Each finger of a powered therapy glove has an elastic strip along its back. The fingertip must stay against the strip while it curls and straightens, and it must be able to slide lengthwise by some millimetres. Design what holds it.

Measure from the strip's free end. The strip is 2 mm thick and 25 mm wide near the end, with corners of 10 mm radius. Its last 6.5 mm turn 35 degrees towards the palm. From 19 to 29 mm back it bends as a knuckle, 38 degrees at rest. There is room for the piece over the last 35 mm.

Fingers are up to 55 mm round. As the strip straightens it pulls the fingertip with up to 10 N. The piece touches skin, takes sweat and hand washing, and must go on a limp finger easily. We use 80,000 a year.

A hood over the fingertip, sewn to the strip's edges, pulls the finger along in both directions and still lets it slide. I make it of faced neoprene foam, 1.5 mm thick: soft on skin, washable and stretchy.

The blank is about 40 mm wide at the mouth. Its sides stand 22 mm apart inside, which sets their outer faces flush with the edges of the 25 mm strip. With the 37 mm inside the hood the mouth is about 59 mm round, 4 mm more than a 55 mm finger. With a crown of 5 mm the sides would stand only 19 mm apart and the mouth would be about 53 mm round. That is 2 mm too little for a 55 mm finger, which would have to stretch it. The added 3 mm lie in the crown, so the sides keep the height at which they meet the strip. The blank is 28 mm long and, once sewn on at a slope, covers about 32 mm of strip. The slope opens the hood from the tip towards the mouth, where a limp finger has to be guided in. It is tallest some 8 mm inside the mouth, by about 1 mm.

In section there is an 8 mm flat crown with a 7 mm inside radius on each side, close to the shape of a fingertip. Towards the tip the blank first widens to about 43 mm and then narrows to 11 mm in rounded steps, so that it meets the strip's rounded, turned-in end without a loose fold.

The blank is flat, so a steel-rule die cuts it. Sewing gives it its form.

CAD program (build123d, mm):

```python
"""Tip pocket, in its sewn form.

The origin lies at the strip's free end, on the inside of the crown. x points past the fingertip, so the mouth is at x = -28;
z points to the palm, and the sides reach down to the strip. On the strip the piece is tilted by its slope of 28 degrees.
Group, knuckle, along, ring and turn, with LEVER, FOLDS, SPAN and MOUNT_L, describe the air bellows on the strip's back and the
mounts that hold them. They don't shape this piece.
"""

import math
from typing import NamedTuple
from build123d import *

CLOTH = 2.0
THIN = 1.5  # the same, for pockets and loops
K = 0.5  # cloth bends about its middle
LEVER = 12.0  # from the strip to the axis of the bellows
FOLDS = 5
SPAN = 10.0  # free strip between two mounts
MOUNT_L = 5.0


class Group(NamedTuple):
    """The folds between two mounts, in the curve in which they rest."""
    bend: float
    skew: float = 0


GROUPS = {"15": Group(15), "30": Group(30), "38": Group(38), "skew": Group(38, skew=15)}


class Pocket(NamedTuple):
    radius: float
    slope: float
    edge: tuple  # of one side, in the flat, from the mouth to the tip
    crown: float = 5.0  # the flat between the two bends


# The tip pocket's crown sets its sides flush with the edges of the 25 mm strip. With the strip it is 59 round at the mouth.
POCKETS = {"Tip pocket": Pocket(7.0, 28, ((-28, -19.8), (-18.5, -22.1, 10), (-3.5, -13.9, 6), (0, -5.5, 1)), crown=8.0),
           "Thumb pocket": Pocket(8.0, 36, ((-26.5, -22.6), (-17, -23.6, 10), (-3.5, -13.6, 6), (0, -5.5, 1)))}


class Fold(NamedTuple):
    at: tuple  # a point of the line on which it begins
    way: float  # direction, in the flat, of the cloth beyond that line
    radius: float  # inside
    angle: float  # up, if positive

    @property
    def frame(self):
        return Pos(*self.at) * Rot(0, 0, self.way)

    def allowance(self, t):
        return math.radians(abs(self.angle)) * (self.radius + K * t)

    def local(self, point):
        """A point of the flat: how far beyond the line it lies, and how far along."""
        x, y, a = point[0] - self.at[0], point[1] - self.at[1], math.radians(self.way)
        return x * math.cos(a) + y * math.sin(a), y * math.cos(a) - x * math.sin(a)

    def point(self, beyond, along):
        return xy(self.frame * Pos(beyond, along))

    def flap(self, x, y, corner=0):
        """The corner of the pattern that lies over (x, y) once this half turn is made."""
        beyond, along = self.local((x, y))
        return (*self.point(self.allowance(CLOTH) - beyond, along), corner)

    def bent(self, t, point):
        run = min(max(self.local(point)[0], 0), self.allowance(t))
        if not run:
            return Location()
        axis = t + self.radius if self.angle > 0 else -self.radius
        turn = Rot(0, -self.angle * run / self.allowance(t), 0)
        return self.frame * Pos(0, 0, axis) * turn * Pos(-run, 0, -axis) * self.frame.inverse()


class Pattern(NamedTuple):
    corners: list  # (x, y) or (x, y, radius), counter-clockwise
    t: float
    folds: tuple = ()

    def moved(self, point):
        """What the folds do to the cloth at this point of the flat."""
        return math.prod((fold.bent(self.t, point) for fold in self.folds), start=Location())

    def laid(self, point):
        return self.moved(point) * Pos(point[0], point[1])


def xy(place):
    return place.position.X, place.position.Y


def mirrored(half):
    """A whole outline from its corners on the -y side."""
    return [*half, *((x, -y, *r) for x, y, *r in reversed(half))]


def outline(corners):
    with BuildSketch() as flat:
        Polygon(*(c[:2] for c in corners), align=None)
        for x, y, *radius in corners:
            if any(radius):
                fillet(flat.vertices().sort_by_distance((x, y, 0))[0], radius[0])
    return flat.face()


def fold_sections(pattern, fold, patch):
    """Cuts through a patch that lies in a fold, each at its place on the curve."""
    start, end = min(runs := [fold.local(tuple(v))[0] for v in patch.vertices()]), max(runs)
    count = 5 + round(abs(fold.angle) * (end - start) / fold.allowance(pattern.t) / 20)
    move = pattern.moved(fold.point((start + end) / 2, fold.local(tuple(patch.center()))[1]))
    move *= fold.bent(pattern.t, fold.point((start + end) / 2, 0)).inverse()
    sections = []
    for i in range(count):
        run = start + (end - start) * i / (count - 1)
        cut = Edge.make_line(fold.point(run, -500), fold.point(run, 500))
        shapes = patch.intersect(cut) if 0 < i < count - 1 else [patch]
        ends = [y for shape in shapes for x, y in (fold.local(tuple(v)) for v in shape.vertices()) if abs(x - run) < 0.05]
        y0, y1 = min(ends), max(max(ends), min(ends) + 0.02)
        place = move * fold.bent(pattern.t, fold.point(run, 0)) * fold.frame
        sections.append(Face(place * Wire.make_polygon([(run, y0, 0), (run, y1, 0), (run, y1, pattern.t), (run, y0, pattern.t)])))
    return sections


def both_sides(half, radius, angle):
    return Fold((0, half), 90, radius, angle), Fold((0, -half), -90, radius, angle)


def knuckle(group, start=0.0):
    """The fold of the strip under a fold group, whose first mount stands at start."""
    angle, skew = GROUPS[group]
    radius = SPAN * math.cos(math.radians(skew)) / math.radians(angle) - K * CLOTH
    return Fold((start + MOUNT_L / 2, 0), skew, radius, angle)


def along(group, x):
    """The strip's frame, x from the middle of the mount behind a fold group."""
    return knuckle(group).bent(CLOTH, (x, 0)) * Pos(x, 0)


def pocket(name):
    return Pattern(mirrored(POCKETS[name].edge), THIN, both_sides(POCKETS[name].crown / 2, POCKETS[name].radius, -90))


def ring(group, folds, d, shift=0.0, drop=0.0):
    """A disc on the axis of a fold group, so many folds from its bell and a shift further, or a drop nearer the strip."""
    x = MOUNT_L / 2 + SPAN * folds / FOLDS
    return Face(Wire.make_circle(d / 2, Plane(along(group, x) * Pos(shift, 0, drop - LEVER) * Rot(0, 90, 0))))


def turn(group, folds, d, radius, inset, drop=0.0):
    """Discs across a crest (radius > 0) or a root (radius < 0) of diameter d, on a face that lies inset below the outside."""
    r, angles = radius - inset, [math.radians(a) for a in (-65, -32, 0, 32, 65)]
    return [ring(group, folds, d - 2 * radius + 2 * r * math.cos(a), abs(r) * math.sin(a), drop) for a in angles]


pattern = pocket("Tip pocket")

def parted(faces, fold, run):
    plane = Plane(fold.frame * Pos(run, 0) * Rot(0, 90, 0))
    return [part for face in faces for part in face.split(plane, Keep.ALL)]

patches = [outline(pattern.corners)]
for fold in pattern.folds:
    patches = parted(parted(patches, fold, 0), fold, fold.allowance(pattern.t))
with BuildPart() as cloth:
    parts = []
    for patch in patches:
        middle = tuple(patch.center())
        fold = next((f for f in pattern.folds if 0 < f.local(middle)[0] < f.allowance(pattern.t)), None)
        if fold is None:
            parts.append(extrude(pattern.moved(middle) * patch, pattern.t, dir=Plane(pattern.moved(middle)).z_dir, mode=Mode.PRIVATE))
            continue
        slices = [patch]
        runs = sorted(fold.local(tuple(v))[0] for v in patch.vertices())
        for before, run in zip(runs, runs[1:]):
            if before + 0.05 < run < runs[-1] - 0.05:
                slices = parted(slices, fold, run)
        parts += [loft(fold_sections(pattern, fold, piece), mode=Mode.PRIVATE) for piece in slices]
    add(parts)

result = cloth.part
```
